This plate closes the top of a spraying drone's centre frame; 300 are needed a year. Positions are from the frame's centre, x across and y aft; those of pins, posts, blocks and rods repeat in all four quarters. Arm pins of 12 mm at (182.1, 192.5) each press 2.3 kN in the plate's plane. M4 screws enter posts and blocks below at (172, 48), (74, 184), (130.8, 179.1), (143.2, 192.2) and (154.1, 207.5), and M6 screws hold tank rods at (184, 72), which pull with 260 N each in a hard landing. An electronics tub of 206 x 242 mm, corners 21, rises through the plate, centred at y = -2. Its lid takes ten M3 screws, at x = ±119.5 with y = -92, -2, 88, and at x = ±50 with y = -139.5, 135.5. An antenna lead passes at (0, -162). The canopy's inside lies 5 mm within the outline (186, 0), (232, 208), (192, 247), (62, 204).

The tank rods ask more of the thickness than the pins do. In 3.04 mm sheet, 2.3 kN on a 12 mm hole presses 2,300/(12 x 3.04) = 63 MPa, far below the yield of 6061-T6 at about 275 MPa. Each rod pulls its 260 N about 27 mm from the nearest post. If a strip 40 mm wide, less the post's 4.5 mm hole, carried that alone as a cantilever, it would see 260 x 27/(35.5 x 3.04²/6) = 128 MPa, still under half the yield. The same thickness holds six threads of M3, so the lid's ten screws go straight into the plate without nuts that nobody could reach under it. A carbon laminate would need inserts there.

The outline is flat and full of holes, which suits laser cutting with the small threads tapped afterwards. The four pin holes are cut at 11.7 mm and reamed to 12 H7, because a laser holds only about 0.1 mm and the pins are turned just 0.04 mm under 12. Black anodising protects it from spray.

I keep the edge 8 mm inside the canopy's rim, which leaves 3 mm to the canopy's wall. The corners are cut square to the arms, 24 mm beyond each pin's axis, so 18 mm of metal stays outside the hole. The opening is 208 x 244 mm with 22 mm corners, 1 mm clear of the tub all round. The antenna's lead gets a 12 mm hole.

The model, in FreeCAD:

```python
"""Upper plate."""

import FreeCAD as App
import Part
from FreeCAD import Vector

CLEAR = {3: 3.4, 4: 4.5, 5: 5.5, 6: 6.6}  # ISO 273 medium
ARM_Z = 521
ARM_ANGLE = 46.6  # from the cross axis
PIVOT_R = 265  # folds to 480 over the motors
FOLD = 90 - ARM_ANGLE
SIDES = [(-1, -1), (1, -1), (1, 1), (-1, 1)]
HEADINGS = [180 + ARM_ANGLE, -ARM_ANGLE, ARM_ANGLE, 180 - ARM_ANGLE]
HANDS = [1, -1, 1, -1]  # 1: the arm's block lies on its anticlockwise side, seen from above
SHEET = 3.04
PLATE_GAP = 47.4
CEILING_Z = ARM_Z + PLATE_GAP / 2
DECK_Z = CEILING_Z + SHEET
UPPER_INSET = 8
PLATE_CORNER_R = PIVOT_R + 24
WELL, WELL_Y, WELL_R = (208, 244), -2, 22  # opening in the upper plate: wide, long
STANDOFFS = [(sx * x, sy * y) for sx, sy in SIDES for x, y in ((172, 48), (74, 184))]
TUB_LID_SCREW_OUT, TUB_LID_PITCH = 15.5, (100, 90)
TUB_LID_SCREWS = [(side * (WELL[0] / 2 + TUB_LID_SCREW_OUT), k * TUB_LID_PITCH[1]) for side in (-1, 1) for k in (-1, 0, 1)]
TUB_LID_SCREWS += [(sx * TUB_LID_PITCH[0] / 2, sy * (WELL[1] / 2 + TUB_LID_SCREW_OUT)) for sx, sy in SIDES]
PIVOT_D = 12
BLOCK_T = 11
BLOCK_FOLDED = 22
BLOCK_HOLES_X = (-45, -27)  # the block is set against the pinned arm within its screws' clearance, which takes out the lock's play
ROOT_W = 45
RIM = [(0, -204), (62, -204), (192, -247), (232, -208), (186, 0)]  # front quarter; the rear is its mirror image
ROD_X = 184
ROD_Y = 72
ANTENNA_WAY = ((0, -162), 12)


def pos(x, y, z=0):
    return App.Placement(Vector(x, y, z), App.Rotation())


def rot(axis, angle):
    return App.Placement(Vector(0, 0, 0), App.Rotation(axis, angle))


def spot(place, x, y):
    """Where a point of a placed piece lies in the product, seen from above."""
    p = place.multVec(Vector(x, y, 0))
    return round(p.x, 3), round(p.y, 3)


X_AXIS, Z_AXIS = Vector(1, 0, 0), Vector(0, 0, 1)
ARMS = [rot(Z_AXIS, a) * pos(PIVOT_R, 0, ARM_Z) for a in HEADINGS]
BLOCKS = [arm * rot(X_AXIS, 0 if hand < 0 else 180) for arm, hand in zip(ARMS, HANDS)]
RODS = [(sx * ROD_X, sy * ROD_Y) for sx, sy in SIDES]
TUB_LID = pos(0, WELL_Y, DECK_Z)
DECK_SCREWS = [spot(TUB_LID, *at) for at in TUB_LID_SCREWS]
BLOCK_HOLES = [(x, -(ROOT_W + BLOCK_T) / 2) for x in BLOCK_HOLES_X] + [spot(rot(Z_AXIS, -FOLD), BLOCK_FOLDED - 7, -(ROOT_W + BLOCK_T) / 2)]
FRAME_SCREWS = STANDOFFS + [spot(block, *at) for block in BLOCKS for at in BLOCK_HOLES]
PIVOTS = [spot(arm, 0, 0) for arm in ARMS]


def rim_outline():
    front = RIM[1:] + [(x, -y) for x, y in reversed(RIM[1:-1])]
    return front + [(-x, y) for x, y in reversed(front)]


def round_upright(shape, radius):
    """Round all the upright edges of a sheet."""
    return shape.makeFillet(radius, [e for e in shape.Edges if e.BoundBox.ZLength > SHEET / 2])


def plate_blank(inset):
    points = [Vector(x, y, 0) for x, y in rim_outline()]
    outline = Part.Face(Part.makePolygon(points + points[:1])).makeOffset2D(-inset, 2)
    blank = outline.extrude(Vector(0, 0, SHEET))
    corner = Part.makeBox(40, 140, SHEET, Vector(PLATE_CORNER_R, -70, 0))
    blank = blank.cut([corner.rotated(Vector(0, 0, 0), Z_AXIS, a) for a in HEADINGS])
    return round_upright(blank, 8)


well = Part.makeBox(WELL[0], WELL[1], SHEET, Vector(-WELL[0] / 2, WELL_Y - WELL[1] / 2, 0))
plate = plate_blank(UPPER_INSET).cut(round_upright(well, WELL_R))

holes = []
for spots, d in ((PIVOTS, PIVOT_D), (FRAME_SCREWS, CLEAR[4]), (RODS, CLEAR[6]), (DECK_SCREWS, 3), (ANTENNA_WAY[:1], ANTENNA_WAY[1])):
    holes += [Part.makeCylinder(d / 2, SHEET, Vector(x, y, 0)) for x, y in spots]

result = plate.cut(holes)
Part.show(result)
```
